A robot's base has a sliding end stop: a steel block on top of a curved shelf, with a tongue that goes down through a curved slot. When the turning column hits the block, the block tries to tip. This part holds it down from below.

Sizes are from the base axis:
- Slot: 20 mm wide, centred on radius 190 mm, in a shelf 45 mm thick.
- Shelf underside: flat from radius 160 to 216 mm.
- Tongue: ends 1 mm below the shelf, about 99 mm long. It has two M12 threads, 22 mm deep, on radius 190 mm at ±10°.
- The stop slides 55° each way, and the part must slide with it.
- Worst blow: 95 kN along the slot, 39 mm above the shelf. It lifts one end of the tongue with about 65 kN.
- Inside a closed drum, dry.
- 400 a year.

The part has to be wider than the slot and strong enough not to shear along the slot's edges. A flat plate does that, so it is laser-cut from 12 mm S355 and blackened.

It is 36 mm wide against the 20 mm slot, and laps it by 6 to 10 mm at the screws. The plate is straight and the slot curved, so the inner lap shrinks toward the ends. At 100 mm it is as long as the tongue, which puts the hold-down as far out as the tongue can back it. If 25 mm of both sides bears near one end, the shear is 65,000 / (2 × 12 × 25) = 108 MPa, about half of what S355 yields at in shear.

The tongue's end stands 1 mm below the shelf, so the plate clamps on the tongue and still slides freely. Two 13.5 mm holes take the M12 screws. The corners are rounded to 12 mm.

CAD program (build123d, mm):

```python
"""Stop keeper. Laps the slot from below, and keeps the trailing stop from tipping."""

import math
from build123d import *

def polar(r, angle):
    return r * math.cos(math.radians(angle)), r * math.sin(math.radians(angle))


CLEAR = {3: 3.4, 4: 4.5, 5: 5.5, 6: 6.6, 8: 9, 10: 11, 12: 13.5, 16: 17.5, 20: 22}
STOP_R = 190
KEEPER = (36, 100, 12)
KEEPER_SCREWS = [polar(STOP_R, a) for a in (-10, 10)]

with BuildPart() as keeper:
    with BuildSketch():
        with Locations((KEEPER_SCREWS[0][0] + 2, 0)):
            RectangleRounded(*KEEPER[:2], 12)
        with Locations(*KEEPER_SCREWS):
            Circle(CLEAR[12] / 2, mode=Mode.SUBTRACT)
    extrude(amount=KEEPER[2])

result = keeper.part
```
